The top end of a conveyor stand's leg is open and sharp, and needs a cover that stays on when a sleeve or a carton brushes it. The leg is a 40 x 40 mm slotted profile with 4 mm corner radii. It has a 6.8 mm hole down its axis, and a 4 mm cross hole that meets this axis 12 mm below the end. Each of its four slots is 8 mm wide at the mouth between 4.5 mm lips, 20 mm wide behind them, and 12.2 mm deep, narrowing to 10 mm at the floor. The cross hole opens into two opposite slots. A nut in one of these reaches to within 10 mm of the end and so covers the hole there, and a steel plate lies over that face of the leg and runs on past its end. The conveyor's belt passes 56 mm above the leg. The cover must come off again without damage, and 160 are needed a year.

At 160 a year a mould wouldn't pay, so the cap is printed in PA12 powder. A printed peg can't be relied on for a press fit, so this one snaps. It is 6.4 mm thick and 14 mm long, split by a 1.8 mm slit, and one half has a barb that springs 0.6 mm into the leg's cross hole. The cap fits either way round, so it must go on with the barb toward the slot that has no nut; a pin pushed into the hole from there lets it go.

Bending the half in by 0.6 mm strains it about 2.2% (3 x 1.34 x 0.6 / 10.4², where 1.34 mm is the way from the neutral axis of its rounded section to the outer face). The cap is printed on edge, so that the layers run along the peg and don't split there.

Two solid lugs reach 7 mm into opposite slots. They back up the peg against sideways knocks, and stay 3 mm clear of the nut. The peg meets its hole first, after 0.2 mm, and the lugs meet the slots after 0.3 mm or more. A knock across the slit presses only one half of the peg on the hole's wall. That half has 10.4 mm² at the root, which at 25 MPa in shear bears some 260 N, far more than a sleeve or a carton that brushes the cap. The plate is 40 x 40 x 4 mm with the leg's corner radius and a 0.6 mm chamfer on top.

CAD program (CadQuery, mm):

```python
"""Leg cap."""

import cadquery as cq

SIDES = (-1, 1)  # near, far
GRID = 40
SLOT_LIP = 4.5
SLOT_DEEP = 12.2
SLOT_FLOOR = 10
CORE_D = 6.8  # takes an M8 thread
PROFILE_R = 4
CAP_T = 4
CAP_EDGE = 0.6
CATCH_D, CATCH_AT = 4, 12  # the caps' pegs snap into holes across the cores, since a printed peg can't hold a press fit
PEG_L, PEG_PLAY, PEG_SLIT, PEG_BARB_W = CATCH_AT + CATCH_D / 2, 0.2, 1.8, 1.6
LUG_L, LUG_PLAY = 7, 0.3  # solid lugs in the slots back up the pegs against a hard knock
LEAD_IN = 0.5
BARB = 0.6


def barbed_peg(core):
    """Split along x; the half toward +y has a barb, which a pin through the catch hole lets go."""
    r, tip, ledge = core / 2 - PEG_PLAY, core / 2 + BARB, CATCH_D / 2 - CATCH_AT - 2 * PEG_PLAY
    barb = (
        cq.Workplane("YZ")
        .polyline([(0, ledge), (0, -PEG_L), (r - LEAD_IN, -PEG_L), (tip, ledge - BARB), (tip, ledge)])
        .close()
        .extrude(PEG_BARB_W / 2, both=True)
    )
    return (
        cq.Workplane("XY")
        .circle(r)
        .extrude(-PEG_L)
        .faces("<Z")
        .edges()
        .chamfer(LEAD_IN)
        .union(barb)
        .cut(cq.Workplane("XY").box(core, PEG_SLIT, 2 * PEG_L))
    )


wide = GRID
high = GRID
radius = PROFILE_R
thick = CAP_T
core = CORE_D
lip = SLOT_LIP
deep = SLOT_DEEP
floor = SLOT_FLOOR

peg = barbed_peg(core)
lugs = (
    cq.Workplane("XY")
    .pushPoints([(0, s * (high - lip - deep) / 2) for s in SIDES])
    .rect(floor - 2 * LUG_PLAY, deep - lip - 2 * LUG_PLAY)
    .extrude(-LUG_L)
    .faces("<Z")
    .edges()
    .chamfer(LEAD_IN)
)
cap = (
    cq.Workplane("XY")
    .rect(wide, high)
    .extrude(thick)
    .edges("|Z")
    .fillet(radius)
    .faces(">Z")
    .edges()
    .chamfer(CAP_EDGE)
    .union(lugs)
    .union(peg)
)

result = cap
```
